This toy police car's right door doesn't open; it is a panel on the right arm of the robot that the car becomes. It carries the driver's-style mirror, and small fingers will pull at that. Datum: the floor under the rear axle, on the centre line; x left, y to the tail, z up, in mm.

The door continues the wheel carrier's outer surface, near x −41. The carrier's edge runs, in (y, z), through (−103.8, 38.4), (−97.6, 26), (−94.7, 14.2) and (−58.8, 14.2). Toward the tail, the edge of the car's fixed rear body runs through (−57.8, 14.8), (−52, 28) and (−43.8, 37.6). Inside the door the carrier has a web whose outer face is at x −35, with 2.6 holes at (−84, 18.6) and (−93.5, 28.6). The cabin's edge passes inboard of x −36 along the top.

Keep within x −50. The door is blue on a white car. 200,000 a year.

A panel that continues its neighbour's surface is best made the same way, so this is an ABS moulding with a 1.4 skin on the carrier's own curve. The outline leaves about 0.3 to the carrier at x −36.2, which the draft on both edges opens to almost 0.5 at the outer face and which reads as a door gap, and 0.5 or more to the rear body, from which the arm swings away.

It is pulled square to the door's face and gated on the lower edge. As a separate part it can be sprayed blue before assembly, through a mask, while the carrier stays white.

Two 4.6 bosses stand behind the skin and land on the web at x −35. Thread-forming screws come from inside, into pilots 5.1 deep, so none shows from outside.

The mirror is moulded on, since a separate one could be pulled off and lost. Its housing is 4.8 long and 3.8 high, with rounded corners, and reaches x −46.4. A tapering stalk, 4.8 wide where it leaves the door and 3 at the mirror, carries it.

The part in FreeCAD (millimetres):

```python
"""Right door."""

import FreeCAD as App
import Part
from FreeCAD import Vector
from math import acos, radians, sin, tan

SKIN = 1.4
DRAFT = 1.0
PILOT_D = 1.8
BOSS_D = 4.6
SEAM_X = 36.2
ARM = [
    (-152, (0, 39), (33.5, 38.6), (38, 36.5), (43.4, 26), (44.3, 14), (45.0, -4)),
    (-138, (0, 40), (33.5, 39.6), (38, 38.2), (43.4, 30), (44.5, 14), (45.2, -4)),
    (-122, (0, 41), (34.5, 40.6), (38.6, 39.8), (43.6, 33.5), (44.8, 14), (45.4, -4)),
    (-104, (0, 42), (33.4, 41.4), (37.6, 38.6), (42.0, 33), (43.4, 14), (44.6, -4)),
    (-92, (0, 43), (32.6, 42.4), (37.0, 39.2), (41.2, 34), (41.4, 14), (44.6, -4)),
    (-66, (0, 44), (31.6, 43.4), (36.2, 40.2), (41.2, 36), (40.9, 14), (44.6, -4)),
    (-40, (0, 45), (30.8, 44.2), (35.4, 41.0), (40.8, 37.4), (41.2, 14), (44.6, -4))]
ARM_CROWNS = (0, 0, 0.05, 0, 0)
DOOR = [(-94.4, 14.5), (-58.5, 14.5), (-52.7, 28), (-44.5, 37.8), (-44.8, 44), (-104, 44), (-103.5, 38.4), (-100.9, 33), (-97.3, 26)]
WEB_X = (33.6, 35)
DOOR_SCREWS = [(-84, 18.6), (-93.5, 28.6)]
MIRROR_Y, MIRROR_Z, MIRROR_X = -96.5, (42, 45.8), (39.6, 46.4)
MIRROR_STALK = [(SEAM_X, 2.4, 40), (SEAM_X, 2.4, 38.8), (39.2, 2.2, 36.2), (40.2, 1.7, 43), (42.8, 1.5, 42.4)]  # x, half its width, z


def whole(half):
    """A symmetric outline from its half."""
    return [*half, *((-p[0], *p[1:]) for p in reversed(half) if p[0])]


def rect(u0, u1, v0, v1, r=0):
    return [(u0, v0, r), (u1, v0, r), (u1, v1, r), (u0, v1, r)]


def inset(corners, d):
    """The outline moved inward by d. A corner is (u, v) or (u, v, radius)."""
    pts = [Vector(p[0], p[1], 0) for p in corners]
    way = 1 if sum(a.cross(b).z for a, b in zip(pts, pts[1:] + pts[:1])) > 0 else -1
    out = []
    for k, p in enumerate(pts):
        a, b = (p - pts[k - 1]).normalize(), (pts[(k + 1) % len(pts)] - p).normalize()
        q = p + Vector(-a.y - b.y, a.x + b.x, 0) * (way * d / (1 + a.dot(b)))
        r = corners[k][2] if len(corners[k]) > 2 else 0
        out.append((q.x, q.y, r and max(r - d * way * (1 if a.cross(b).z > 0 else -1), 0.2)))
    return out


def outline(corners, x):
    """A closed wire through the (y, z) corners at x, its corners rounded."""
    points = [Vector(x, p[0], p[1]) for p in corners]
    radii = [p[2] if len(p) > 2 else 0 for p in corners]
    ends = []
    for k, (p, r) in enumerate(zip(points, radii)):
        if not r:
            ends.append((p, None, p))
            continue
        a, b = (points[k - 1] - p).normalize(), (points[(k + 1) % len(points)] - p).normalize()
        half = acos(max(a.dot(b), -1)) / 2
        ends.append((p + a * (r / tan(half)), p + (a + b).normalize() * (r / sin(half) - r), p + b * (r / tan(half))))
    edges = []
    for (start, mid, end), after in zip(ends, ends[1:] + ends[:1]):
        if mid is not None:
            edges.append(Part.Arc(start, mid, end).toShape())
        edges.append(Part.LineSegment(end, after[0]).toShape())
    return Part.Wire(edges)


def prism(corners, a, b, draft=DRAFT):
    """The outline extruded along x from a to b; the draft narrows it toward b."""
    narrow = inset(corners, (b - a) * tan(radians(draft)))
    return Part.makeLoft([outline(corners, a), outline(narrow, b)], True, True)


def post(at, d, a, b, draft=0.6):
    """A round boss or hole along x, of diameter d at a; the draft narrows it toward b."""
    length = b - a
    return Part.makeCone(d / 2, d / 2 - length * tan(radians(draft)), length, Vector(a, *at), Vector(1, 0, 0))


def pilot(at, a, b):
    """A screw hole from a to b, with a lead-in at its mouth."""
    hole = Part.makeCylinder(PILOT_D / 2, b - a, Vector(a, *at), Vector(1, 0, 0))
    return hole.fuse(post(at, PILOT_D + 0.5, a, a + 0.3, 45))


def stalk(y):
    """The faceted block that carries the mirror."""
    low = [Vector(x, y - half, z) for x, half, z in MIRROR_STALK]
    high = [Vector(x, y + half, z) for x, half, z in MIRROR_STALK]
    loops = []
    for i, j, k in ((0, 1, 2), (0, 2, 4), (0, 4, 3)):
        loops += [[low[i], low[j], low[k]], [high[k], high[j], high[i]]]
    rim = (0, 1, 2, 4, 3)
    for i, j in zip(rim, rim[1:] + rim[:1]):
        loops.append([low[j], low[i], high[i], high[j]])
    faces = [Part.Face(Part.makePolygon(loop + loop[:1])) for loop in loops]
    return Part.makeSolid(Part.makeShell(faces))


def stations(rows, count):
    """Sections at even steps, on curves that pass through the rows without overshooting them."""
    at, flat = [r[0] for r in rows], [[c for p in r[1:] for c in p] for r in rows]
    rates = [[(v - u) / (t - s) for u, v in zip(a, b)] for a, b, s, t in zip(flat, flat[1:], at, at[1:])]
    slopes = [rates[0], *([2 * p * q / (p + q) if p * q > 0 else 0 for p, q in zip(a, b)] for a, b in zip(rates, rates[1:])), rates[-1]]
    for i in range(count):
        s = at[0] + (at[-1] - at[0]) * i / (count - 1)
        k = min(sum(s >= t for t in at) - 1, len(at) - 2)
        h = at[k + 1] - at[k]
        t = (s - at[k]) / h
        r = [(1 + 2 * t) * (1 - t) ** 2 * a + t * (1 - t) ** 2 * h * p + t * t * (3 - 2 * t) * b + t * t * (t - 1) * h * q for a, b, p, q in zip(flat[k], flat[k + 1], slopes[k], slopes[k + 1])]
        yield s, list(zip(r[::2], r[1::2]))


def panel(rows, crowns, wall=0.0, count=12):
    """A body lofted along y. A row is y and the (x, z) of each crease from the centre line down the side;
    a crown is how far the strip between two creases bulges, as a share of its width. With wall: the room inside."""
    wires = []
    for y, half in stations(rows, count):
        pts = [Vector(p[0], y, p[1]) for p in inset(whole(half), wall)]
        edges = []
        for a, b, crown in zip(pts, pts[1:] + pts[:1], [*crowns, 0, *crowns[::-1]]):
            crown = min(crown, abs(a.x - b.x) / (a - b).Length / 6)  # a steep strip bulges less, and keeps its draft
            if crown:
                edges.append(Part.Arc(a, (a + b) * 0.5 + Vector(a.z - b.z, 0, b.x - a.x) * crown, b).toShape())
            else:
                edges.append(Part.LineSegment(a, b).toShape())
        wires.append(Part.Wire(edges))
    return Part.makeLoft(wires, True, False, False, 8)


def arm_form(wall):
    return panel(ARM, ARM_CROWNS, wall)


def make_door():
    """Left door with its mirror."""
    y = MIRROR_Y
    door = prism(DOOR, SEAM_X, 47).common(arm_form(0)).cut(arm_form(SKIN))
    door = door.fuse(stalk(y))
    door = door.fuse(prism(rect(y - 2.4, y + 2.4, *MIRROR_Z, 1.7), *MIRROR_X, 4))
    room = arm_form(0.7)
    for at in DOOR_SCREWS:
        door = door.fuse(post(at, BOSS_D, WEB_X[1], 43, -0.6).common(room))
        door = door.cut(pilot(at, WEB_X[1], WEB_X[1] + 5.1))
    return door.removeSplitter()


shape = make_door()

result = shape.mirror(Vector(0, 0, 0), Vector(1, 0, 0))
Part.show(result)
```
